- Joins the blade disc of a robotic mower to its motor shaft: 3,100 rpm, 0.3 N m at peak.
- Datum: the shaft's axis, z = 0 at the blades, z up, in mm.
- Shaft: 8 across, ending at z = 3.5 with an M4 thread in its end, and a flat 3.5 from the axis.
- Disc: 3 thick, from z = 4 to 7, with an 18.1 bore and three 4.4 holes at radius 14.5.
- A fixed seal collar begins at z = 15; the hub must stay clear of it.
- The disc must run true. If a blade is lost, 20 N pulls it sideways.
- The disc comes off from below for service.
- Wet grass and sap; 20,000 a year.

Running true at 3,100 rpm decides how this piece is made. It is turned from aluminium bar in one chucking, so bore, boss and disc face share one axis. Aluminium also gives the disc's screws a metal thread that can be used again and again.

The 18 mm boss centres the disc, and a flange 40 mm across and 7 mm thick backs it. Three M4 threads go right through the flange, 1.75 diameters deep.

The bore is blind. Its 2.5 mm floor lands on the end of the shaft, and a screw through a 4.5 mm hole clamps it there, which sets the height without a shim. An M4 set screw from the side bears on the shaft's flat and keeps the hub from turning on it.

The hub ends at z = 14, so a 1 mm gap to the seal collar keeps most of the grass out.

CAD program (build123d, mm):

```python
"""Blade hub."""

import math
from build123d import *

SKIN = 3  # thickness of the blade disc
DRAFT = 0.012  # 0.7 degrees
DISC_Z = 4
HUB_D = 40
HUB_TOP = 14
HUB_BOSS_D = 18
HUB_SCREW_R = 14.5
SPINDLE_D = 8


def polar(r, degrees, centre=(0, 0)):
    return centre[0] + r * math.cos(math.radians(degrees)), centre[1] + r * math.sin(math.radians(degrees))


def profile_face(profile, y=0):
    """An upright face through corners (x, z); a third number is that corner's radius."""
    face = Face(Wire.make_polygon([(x, y, z) for x, z, *_ in profile]))
    for x, z, r in (corner for corner in profile if len(corner) > 2):
        face = face.fillet_2d(r, [face.vertices().sort_by_distance((x, y, z))[0]])
    return face


def turned(profile, at=(0, 0)):
    """A profile of (r, z), revolved about the upright through at."""
    return Solid.revolve(profile_face(profile), 360, Axis.Z).moved(Location((at[0], at[1], 0)))


def post(at, z0, z1, d, slope=-DRAFT):
    """A round post or hole: d across at z0, with its draft toward z1."""
    return turned([(0, z0), (d / 2, z0), (d / 2 + slope * abs(z1 - z0), z1), (0, z1)], at)


def bore(at, z0, z1, d):
    return post(at, z0, z1, d, 0)


def facing(at, way, x_dir=None):
    """A place whose z axis points along way."""
    return Plane(at, x_dir=x_dir or ((0, 1, 0) if abs(way[0]) > 0.9 else (1, 0, 0)), z_dir=way).location


HUB_SCREWS = [polar(HUB_SCREW_R, 60 + 120 * k) for k in range(3)]
HUB_FLANGE_Z = DISC_Z + SKIN
HUB_FOOT = 1
HUB_FLOOR = 3.5
SET_SCREW_Z = 10.5
HUB_CHAMFER, HUB_HOLE = 0.5, 4.5

r, boss_r, c = HUB_D / 2, HUB_BOSS_D / 2, HUB_CHAMFER
with BuildPart() as hub:
    add(turned([(HUB_HOLE / 2, HUB_FOOT), (boss_r - c, HUB_FOOT), (boss_r, HUB_FOOT + c), (boss_r, HUB_FLANGE_Z), (r, HUB_FLANGE_Z), (r, HUB_TOP - c), (r - c, HUB_TOP),
                (SPINDLE_D / 2 + c, HUB_TOP), (SPINDLE_D / 2, HUB_TOP - c), (SPINDLE_D / 2, HUB_FLOOR), (HUB_HOLE / 2, HUB_FLOOR)]))
    add([bore(p, HUB_FLANGE_Z, HUB_TOP, 4) for p in HUB_SCREWS], mode=Mode.SUBTRACT)  # M4
    add(bore((0, 0), 0, r + 1, 4).moved(facing((0, 0, SET_SCREW_Z), (1, 0, 0))), mode=Mode.SUBTRACT)  # M4, onto the shaft's flat

result = hub.part
```
